This nut, preloaded to 0.75 kN against a plain nut across a two-part spacer, drives a slide at up to 9.77 kN through 3.175 mm balls on a 25.5 mm circle, in three one-turn circuits of 5 mm right-hand lead over a 25 mm shaft. From the face where a 35.9 mm spacer spigot bears (z 0, angles right-handed), the track crosses 0° at z 1.75; round-ended return pieces, at most 16.84 × 6.34 mm, lean 25° against the helix at z 7.58, 14.25 and 20.92, at 240°, 0° and 120°; a 5 mm key, underside at radius 16.7, reaches z 7.25 at 60°; and a 32.9 mm wiper fills z 42.75 to 47.75, under M3 screws at z 45.75, 0° and 180°. The slide's face is at z 30.25, with a 40 mm H7 bore, M6 screws at x ±20, y ±18, and flange room of x ±34, y −28 to +40 and 22 mm deep; grease enters by M6 at 180°; 1,000 yearly.

The balls need a hard track and the body needs tapped holes, so it is 16MnCr5, turned, milled and tapped soft, then carburized with the threads masked, quenched and tempered. Track and barrel are turned in one chucking. The track is lapped, and the 40 mm g6 barrel and flange face are ground true to it; an undercut at the barrel's root frees the wheel.

The flange is a 60 mm square, 18 mm thick. A centred square would pass the 28 mm limit, so it is shifted 5 mm toward +y. Its thickness holds the grease port and, behind it, the wiper screws. Counterbores sink the bolt heads 6.5 mm.

Windows of 17 × 6.5 mm leave at least 0.08 mm for glue all round each return piece. The bore is 26 mm, 0.5 mm clear of the shaft. A 36 mm recess, 0.75 mm deep, centres the spacer, and the keyway is 4.98 mm wide to grip the key.

The part in build123d (millimetres):

```python
"""Flanged nut. Z 0 is its end face; the brief's z 0, the floor of the spacer's recess, lies at Z 0.75."""

from math import cos, radians, sin
from build123d import *

LEAD = 5
BALL_D = 3.175
BALL_CIRCLE = 25.5
ARCH_R, CONTACT = 1.65, 45  # Gothic arch, square to the helix; a ball bears at this angle once the play is out
ARCH_END = 75  # degrees up from the root; from there a chamfer runs to the crest
END_PLAY = 0.01  # of one nut alone
PRELOAD = END_PLAY / 2 + 0.003  # the spacer, ground to suit, pushes each nut so far out of step: 0.75 kN
CROSSING, LIFT = 35, 1.5  # a ball crosses the crest within +-35 degrees and rises so far
TRACK_R = BALL_CIRCLE / 2
EDGE = 0.5
HOUSING_D = 40  # the slide's bore, H7
BARREL_D = HOUSING_D - 0.02  # g6
BORE_D = 26
PLAIN_L, NUT_GAP, BARREL_L = 35, 4, 31
FLANGE_W, FLANGE_T, FLANGE_OFFSET = 60, 18, 5  # the square's middle lies so far from the axis, toward +Y
COVE_W, COVE_H, COVE_R, COVE_ROOT_D = 3.3, 4.2, 1.5, 38.2  # grinding undercut round the barrel's root
COVE_DEPTH = 0.15  # of its ring in the flange's face, as deep as a round insert reaches
BOLT_GRID, BOLT_D, BOLT_CHAMFER_D = (40, 36), 6.6, 8  # ISO 273 for M6
COUNTERBORE_D, COUNTERBORE_DEPTH = 11, 6.5  # for ISO 4762 M6
PORT_D = 6
PORT_DEPTH = 8
PORT_AT = 38
PASSAGE_D = 5
FLANGED_L = BARREL_L + FLANGE_T
JOINT_AT, FLANGED_FROM = PLAIN_L + NUT_GAP / 2, PLAIN_L + NUT_GAP
RECESS_D, RECESS_DEPTH = 36, 0.75  # in each nut's face: it centres the halves and shuts them in
KEY_L, KEY_W, KEY_H, KEY_FLOOR, KEY_ANGLE = 20, 5, 3, 16.7, 60  # sizes of DIN 6885-3 A
KEY_SEAT_L, KEY_SEAT_W = KEY_L + 0.4, KEY_W - 0.02  # P9; the key is ground to suit the hardened seat, and the housing shuts it in
WINDOW_L, WINDOW_W, WINDOW_SLANT, FIRST_WINDOW = 17, 6.5, 25, 14
WINDOW_STEP, NUT_STEP = 480, 2400  # degrees along the helix
PLAIN_WINDOWS = [k * WINDOW_STEP for k in range(3)]
FLANGED_WINDOWS = [NUT_STEP + angle for angle in PLAIN_WINDOWS]
CHANNEL_R = 1.8
CHANNEL_DRAFT = 4
LEAD_IN, LEAD_IN_R = 10, 1.55  # over +-10 degrees at each mouth the channel narrows on into the nut's track
SEAT_D, SEAT_DEPTH = 33, 5.5
SET_D, SET_FROM_END, SET_ANGLES = 3, 2.5, (0, 180)  # M3
PHASE = FIRST_WINDOW + LEAD / 2
FLANGED_PHASE = (PHASE + PRELOAD - FLANGED_FROM) % LEAD
STANDING = (Align.CENTER, Align.CENTER, Align.MIN)


def polar(r, angle, z=0):
    return Vector(r * cos(radians(angle)), r * sin(radians(angle)), z)


def arch(angle, gap=0):
    """A point of the Gothic arch, angle degrees up from its root: X deep from the ball circle, Y off the middle."""
    return polar(ARCH_R - gap, angle) - polar(ARCH_R - BALL_D / 2, CONTACT) + (0, END_PLAY / 4)


def groove_turn(side, gap=0):
    """One turn of the ball groove; side is -1 in the shaft and 1 in a nut."""
    knee = arch(ARCH_END, gap)
    with BuildPart() as turn:
        with BuildLine() as path:
            helix = Helix(LEAD, LEAD, TRACK_R)
        with BuildSketch(Plane(helix @ 0, x_dir=(side, 0, 0), z_dir=helix % 0)):
            with BuildLine():
                ThreePointArc((arch(0, gap).X, 0), arch(CONTACT, gap), knee)
                Polyline(knee, (0, knee.X + knee.Y), (0, 0))
                mirror(about=Plane.XZ)
            make_face()
        sweep(path=path.line, is_frenet=True)
    return turn.part


def leads(phase, start, end):
    """A place for each turn of a groove that runs right through from start to end."""
    first = start - (start - phase) % LEAD - LEAD
    return [Pos(Z=first + k * LEAD) for k in range(int((end - first) / LEAD + 1.5))]


def window_place(angle):
    """Where a circuit lies in the nut; its deflector points along +X."""
    return Pos(Z=FIRST_WINDOW + LEAD * angle / 360) * Rot(Z=angle)


def ball_centre(angle):
    """A point of a circuit, angle degrees on from the middle of its deflector."""
    over = radians(90) * sin(radians(90) * max(-1, min(1, angle / CROSSING)))
    return polar(TRACK_R + LIFT * cos(over), angle, LEAD * (angle / 360 - sin(over) / 2))


def radial(r, angle, z):
    """A place whose Z points away from the axis."""
    return Rot(Z=angle) * Pos(r, 0, z) * Rot(Y=90)


def nut_from(blank, start, phase, windows):
    """Cuts ball groove, windows, lead-ins and link keyway into a blank that begins at start in the double nut."""
    turn, channel = groove_turn(1), return_channel()
    places = [Pos(Z=-start) * window_place(angle) for angle in windows]
    with BuildPart() as nut:
        add(blank)
        with Locations(*leads(phase, 0, blank.bounding_box().max.Z)):
            add(turn, mode=Mode.SUBTRACT)
        with BuildSketch(*[place * Plane.YZ.location for place in places]):
            SlotOverall(WINDOW_L, WINDOW_W, rotation=-WINDOW_SLANT)
        extrude(amount=BARREL_D, mode=Mode.SUBTRACT)
        with Locations(*places):
            add(channel, mode=Mode.SUBTRACT)
        with BuildSketch(radial(KEY_FLOOR, KEY_ANGLE, JOINT_AT - start)):
            SlotOverall(KEY_SEAT_L, KEY_SEAT_W)
        extrude(amount=2 * KEY_H, mode=Mode.SUBTRACT)
    return nut.part


def return_channel():
    """The S-shaped room through which the balls cross the crest, open toward the shaft and tapered at both ends."""
    end = CROSSING + LEAD_IN
    with BuildPart() as channel:
        for angle in range(-end, end + 1, 5):
            radius = LEAD_IN_R + (CHANNEL_R - LEAD_IN_R) * min(1, (end - abs(angle)) / (2 * LEAD_IN))
            shoulder = polar(radius, CHANNEL_DRAFT)
            foot = shoulder + polar(1.5 * LIFT, CHANNEL_DRAFT - 90)
            ahead = ball_centre(angle + 0.1) - ball_centre(angle - 0.1)
            with BuildSketch(Plane(ball_centre(angle), x_dir=Vector(1, 0, 0).cross(ahead), z_dir=ahead)):
                with BuildLine():
                    ThreePointArc(shoulder, (0, radius), (-shoulder.X, shoulder.Y))
                    Polyline(shoulder, foot, (-foot.X, foot.Y), (-shoulder.X, shoulder.Y))
                make_face()
        loft()
    return channel.part


with BuildPart() as blank:
    Cylinder(BARREL_D / 2, BARREL_L, align=STANDING)
    with BuildSketch(Plane.XY.offset(BARREL_L)) as flange:
        with Locations((0, FLANGE_OFFSET)):
            Rectangle(FLANGE_W, FLANGE_W)
        chamfer(flange.vertices(), EDGE)
    extrude(amount=FLANGE_T)
    with BuildSketch(Plane.XZ), Locations(((COVE_ROOT_D + COVE_H) / 2, BARREL_L + COVE_DEPTH - COVE_W / 2)):
        RectangleRounded(COVE_H, COVE_W, COVE_R)
    revolve(axis=Axis.Z, mode=Mode.SUBTRACT)
    with Locations((0, 0, FLANGED_L)):
        CounterBoreHole(BORE_D / 2, SEAT_D / 2, SEAT_DEPTH)
    ends = blank.edges().filter_by(GeomType.CIRCLE).group_by(Axis.Z)
    chamfer(ends[0] + ends[-1], EDGE)
    Hole(RECESS_D / 2, RECESS_DEPTH)
    # Bolt holes
    with Locations((0, 0, FLANGED_L)), GridLocations(*BOLT_GRID, 2, 2):
        CounterBoreHole(BOLT_D / 2, COUNTERBORE_D / 2, COUNTERBORE_DEPTH)
    with Locations((0, 0, BARREL_L)), GridLocations(*BOLT_GRID, 2, 2):
        Cone(BOLT_CHAMFER_D / 2, 0, BOLT_CHAMFER_D / 2, align=STANDING, mode=Mode.SUBTRACT)
    # Wiper screws and grease port
    with Locations(*[radial(FLANGE_W / 2, angle, FLANGED_L - SET_FROM_END) for angle in SET_ANGLES]):
        Hole(SET_D / 2, FLANGE_W / 4)
    with Locations(radial(FLANGE_W / 2, 180, PORT_AT)):
        CounterBoreHole(PASSAGE_D / 2, PORT_D / 2, PORT_DEPTH, FLANGE_W / 2)

result = nut_from(blank.part, FLANGED_FROM, FLANGED_PHASE, FLANGED_WINDOWS)
```
